Front half of a damped milling arbor: carries the cutter and houses a moving mass. Datum: cutter face; "behind" is toward the spindle.
- Cutter: 32 mm bore, clamped by an M16 screw and washer on a surface 25 mm in front. The screw ends at least 3 mm in front.
- Two opposite drive keys: 15.99 mm wide, round-ended, reaching 16.4 mm behind and from 19 to 35.5 mm off the axis; M6 screws 9 mm behind. One key may push with 14.7 kN.
- Mass on O-rings 41 mm outside, 25 to 131 behind: needs a 40.1 H7 bore from 34 to 122.
- Coolant tube: 12 H8 seat, 13 to 25 behind.
- Body: shoulder at 174 behind, 1:10 cone 47 x 12 mm, then M45 x 1.5.
- Outside under 80 mm; side force 4 kN, 50 mm in front; 8,000 rpm; seat runout at most 10 µm.
- Quantity: 1,500 a year.

Cutter seat and cavity are one piece, so the clamp screw's pull stays inside the nose. It is turned from tempered 42CrMo4 bar, which takes the threads soft and can be induction-hardened at the spigot, face and pocket flanks.

At 73 mm outside, the wall round the cavity is 16.45 mm and keeps 1 − (40.1/73)⁴ = 91% of a solid section's stiffness. The spigot is 24 mm long, so the washer meets the cutter first. An undercut at its root frees the grinding wheel, and the face is dished 0.2 mm inside 40 mm diameter, so the cutter rests on the outer ring.

The pockets are 16 mm wide, which leaves the keys 0.01 mm of play. Their closed ends stop 8.5 mm short of the cavity floor.

At the cavity's open end, a taper from 43 to 40.1 mm over 4 mm squeezes the O-rings in gently. The built arbor is balanced by a tapped M5 hole in the nose's side, drilled at the heavy spot; the length of the set screw in it trims what is left. The model shows the hole at one place only. Spigot and face are ground last, on the nose's own body, to hold the runout.

The model, in OpenSCAD:

```openscad
// Nose. The whole cutter seat and the damper's cavity, in one piece.

$fn = 180;
eps = 0.01;

FLANGE_D = 97.5;
RELIEF_R = 1.5;
BODY_D = 73;
FACE_CHAMFER = 2;
JOINT_Z = 174;
TRIM_D = 5;
TRIM_PITCH = 0.8;
TRIM_Z = 6;
TRIM_ANGLE = -135;
TRIM_THREAD_L = 9;
TRIM_DRILL_L = 11.5;
EDGE = 0.5;  // corner radius of the end mill, left at the pocket floors
POINT = tan(31);  // height of a drill's point over its radius
SPIGOT_D = 32;
SPIGOT_L = 24;
SPIGOT_CHAMFER = 1;
UNDERCUT_D = 31.4;
UNDERCUT_L = 3;
DISH_D = 40;
DISH_DEPTH = 0.2;
CLAMP_D = 16;
CLAMP_PITCH = 2;
CLAMP_THREAD_L = 24.5;
CLAMP_HOLE_L = 28;
CLAMP_MOUTH_D = 17;
CLAMP_MOUTH_L = 2;
KEY_ANGLES = [-90, 90];  // the second key is opposite the first
POCKET_W = 16;
POCKET_Z = 8.5;
POCKET_FLOOR = 19;
KEY_SCREW_Z = 9;
KEY_SCREW_D = 6;
KEY_SCREW_PITCH = 1;
KEY_THREAD_L = 8.2;
KEY_DRILL_L = 10;
SUPPORT_ID = 35;
SUPPORT_CORD = 3;
SQUEEZE = 0.45;
CAVITY_D = SUPPORT_ID + 2 * (SUPPORT_CORD - SQUEEZE);
FLOOR_Z = 25;
ROOF_Z = 131;
JOINT_D = 45;
CONE_D = 47;
CONE_L = 12;
CONE_TAPER = 1 / 10;
CONE_Z = JOINT_Z - CONE_L;
CONE_END_D = CONE_D - CONE_TAPER * CONE_L;
RUNOUT_W = 3;  // inside the nose, at the front ends of cone, thread and cavity
RUNOUT_DEPTH = 0.3;
LEAD_D = 43;  // leads the rings into the cavity
LEAD_L = 4;
LEAD_Z = ROOF_Z - 2;
RUNOUTS = [[CONE_END_D, CONE_Z - RUNOUT_W], [JOINT_D, LEAD_Z], [CAVITY_D, FLOOR_Z]];
COOLANT_D = 8;
SEAT_D = 12;
SEAT_L = 12;
SEAT_MOUTH_D = 13;
SEAT_MOUTH_ANGLE = 60;

// Places children at radius r, looking outward, with their y along the arbor.
module radial(angle, r, z = 0) {
    rotate([0, 0, angle]) translate([r, 0, z]) rotate([90, 0, 90]) children();
}

// A cylinder on the axis.
module bore(d, z0, z1) {
    translate([0, 0, z0]) cylinder(d = d, h = z1 - z0);
}

// Drills down from z = 0, to a full diameter at the depth and a point beyond.
module drill(d, depth) {
    rotate_extrude()
        polygon([[0, -depth - POINT * d / 2], [d / 2, -depth], [d / 2, eps], [0, eps]]);
}

// A blind tapped hole, down from z = 0.
module tap(d, pitch, thread_depth, drill_depth) {
    drill(d - pitch, drill_depth);
    translate([0, 0, -thread_depth]) cylinder(d = d, h = thread_depth + eps);
}

// A cone of that included angle, with diameter d at z = 0.
module countersink(d, angle) {
    depth = d / 2 / tan(angle / 2);
    translate([0, 0, -depth])
        cylinder(r1 = 0, r2 = (depth + eps) * tan(angle / 2), h = depth + eps);
}

// The room that an end mill with a corner radius clears, standing on its floor.
module milled(length, width) {
    r = width / 2;
    hull()
        for (y = [-length / 2, length / 2])
            translate([0, y, 0])
                rotate_extrude()
                    polygon(concat(
                        [[0, 0]],
                        [for (a = [-90:10:0]) [r - EDGE + EDGE * cos(a), EDGE + EDGE * sin(a)]],
                        [[r, FLANGE_D / 2], [0, FLANGE_D / 2]]
                    ));
}

// spigot, undercut, face and cylinder; inside: cone, thread, lead-in and cavity
module turned() {
    rotate_extrude()
        polygon([
            [0, -SPIGOT_L],
            [SPIGOT_D / 2 - SPIGOT_CHAMFER, -SPIGOT_L],
            [SPIGOT_D / 2, SPIGOT_CHAMFER - SPIGOT_L],
            [SPIGOT_D / 2, -UNDERCUT_L],
            [UNDERCUT_D / 2, 1 - UNDERCUT_L],
            [UNDERCUT_D / 2, DISH_DEPTH],
            [DISH_D / 2, 0],
            [BODY_D / 2 - FACE_CHAMFER, 0],
            [BODY_D / 2, FACE_CHAMFER],
            [BODY_D / 2, JOINT_Z],
            [CONE_D / 2, JOINT_Z],
            [CONE_END_D / 2, CONE_Z],
            [JOINT_D / 2, CONE_Z],
            [JOINT_D / 2, LEAD_Z],
            [LEAD_D / 2, LEAD_Z],
            [CAVITY_D / 2, LEAD_Z - LEAD_L],
            [CAVITY_D / 2, FLOOR_Z],
            [0, FLOOR_Z]
        ]);
}

module nose() {
    difference() {
        turned();
        for (runout = RUNOUTS)
            bore(runout[0] + 2 * RUNOUT_DEPTH, runout[1], runout[1] + RUNOUT_W);
        translate([0, 0, -SPIGOT_L]) rotate([180, 0, 0])
            tap(CLAMP_D, CLAMP_PITCH, CLAMP_THREAD_L, CLAMP_HOLE_L);
        bore(CLAMP_MOUTH_D, -SPIGOT_L - eps, CLAMP_MOUTH_L - SPIGOT_L);
        bore(COOLANT_D, 0, FLOOR_Z + eps);
        bore(SEAT_D, FLOOR_Z - SEAT_L, FLOOR_Z + eps);
        translate([0, 0, FLOOR_Z]) countersink(SEAT_MOUTH_D, SEAT_MOUTH_ANGLE);
        translate([0, 0, JOINT_Z]) countersink(CONE_D + 2 * RELIEF_R, 90);
        for (angle = KEY_ANGLES) {
            radial(angle, POCKET_FLOOR) milled(2 * POCKET_Z, POCKET_W);
            radial(angle, POCKET_FLOOR, KEY_SCREW_Z)
                tap(KEY_SCREW_D, KEY_SCREW_PITCH, KEY_THREAD_L, KEY_DRILL_L);
        }
        radial(TRIM_ANGLE, BODY_D / 2, TRIM_Z)
            tap(TRIM_D, TRIM_PITCH, TRIM_THREAD_L, TRIM_DRILL_L);
    }
}

nose();
```
